Between a motor coupling and an overhung worm we need a shaft, 25 a year. Positions run along its axis from the housing's end face, positive inward. The coupling's hub, 12 mm bore with a 4 mm key, covers −21 to −6. An M15 × 1 nut sits from −5 to 2 and draws two angular contact bearings together; they have 15 mm bores and stand at 2 to 9 and 50 to 57. The worm has a 14 mm bore from 61 to 99 and a 4 mm cross pin at 66. At peak load the worm's middle, at 85, sees 1.33 kN of thrust at 11.25 mm radius and 0.56 kN sideways, either way round; the rated load is 53% of that. The shaft turns at up to 1,350 rpm in grease.

The worm hangs beyond both bearings, so bending rules. The weakest place is the pin hole in the 14 mm seat. There the moment is at most 560 × 19 + 1,330 × 11.25 = 25,600 N·mm, over a section modulus of about 139 mm³, or 185 MPa. The edge of the hole about doubles that, to 370 MPa, and it reverses with every turn. At the rated load the edge sees about 200 MPa. That calls for 42CrMo4, quenched and tempered to at least 1,000 MPa, turned and then ground on the seats. With a drilled hole it bears about 330 MPa without end, so the rated load may last, but the peak is for starts and short overloads only.

A 19 mm collar from 57 to 61 takes the thrust between the bearing and the worm. The seat beside it is 15.01 mm, a press fit, since that ring carries most of the mesh load. The seat at the nut is 15.00, a push fit, so the nut can move the ring and take out the play. Between the seats the shaft drops to 14.6 mm, which shortens the press.

An undercut of 14.4 mm lets the grinding wheel reach the collar. The worm's seat is 14.01 mm for a light press, with the pin to carry the torque and any thrust away from the collar.

The model, in build123d:

```python
"""Worm shaft."""

from build123d import *

LEAD_IN = 0.5
PIN_D = 4
MODULE = 1.25
WORM_PD = 22.5
WORM_OD = WORM_PD + 2 * MODULE
BOSS_END = -85
SLEEVE_L = 57
SHAFT_D = 15
RACE_TIGHT = 0.01
COLLAR_SEAT = SHAFT_D + RACE_TIGHT  # the ring next to the worm is tight on the shaft; the other is a push fit, which the nut can move
INPUT_D, INPUT_END, THREAD_X, THREAD_LEAD, RELIEF_D, RELIEF_X, RELIEF_W = 12, -21, -5.5, 1.5, 13.5, 0.4, 2
KEY_W, KEY_DEPTH, KEY_L, KEY_X = 4, 2.5, 12, -13.5  # DIN 6885 parallel key
WAIST_D, WAIST_X, UNDERCUT_D, UNDERCUT_W = 14.6, (11, 48), 14.4, 1.1
COLLAR_D = 19
COLLAR_END = 61
WORM_BORE = 14
WORM_TIGHT = 0.01
WORM_L = 28
WORM_PIN_X = 66
WORM_X = -BOSS_END
WORM_END = WORM_X + WORM_L / 2
CUT = Mode.SUBTRACT


def about_x(*points):
    """Half section through (diameter, x) points."""
    return Face(Wire.make_polygon([(x, d / 2, 0) for d, x in points]))


c, inlet, seat = LEAD_IN, INPUT_D - 0.01, WORM_BORE + WORM_TIGHT
with BuildPart() as shaft:
    revolve(about_x((0, INPUT_END), (inlet - 2 * c, INPUT_END), (inlet, INPUT_END + c), (inlet, THREAD_X), (SHAFT_D, THREAD_X + THREAD_LEAD),
                    (SHAFT_D, RELIEF_X), (RELIEF_D, RELIEF_X), (RELIEF_D, RELIEF_X + RELIEF_W), (SHAFT_D, RELIEF_X + RELIEF_W),
                    (SHAFT_D, WAIST_X[0]), (WAIST_D, WAIST_X[0] + 1), (WAIST_D, WAIST_X[1] - 1), (COLLAR_SEAT, WAIST_X[1]),
                    (COLLAR_SEAT, SLEEVE_L - UNDERCUT_W), (UNDERCUT_D, SLEEVE_L - UNDERCUT_W), (UNDERCUT_D, SLEEVE_L), (COLLAR_D, SLEEVE_L), (COLLAR_D, COLLAR_END),
                    (seat, COLLAR_END), (seat, WORM_END - c), (seat - 2 * c, WORM_END), (0, WORM_END)), Axis.X)
    with Locations((WORM_PIN_X, 0, 0)):
        Cylinder(PIN_D / 2, WORM_OD, mode=CUT)
    with BuildSketch(Plane.XY.offset(INPUT_D / 2)):
        with Locations((KEY_X, 0)):
            SlotOverall(KEY_L, KEY_W)
    extrude(amount=-KEY_DEPTH, mode=CUT)

result = shaft.part
```
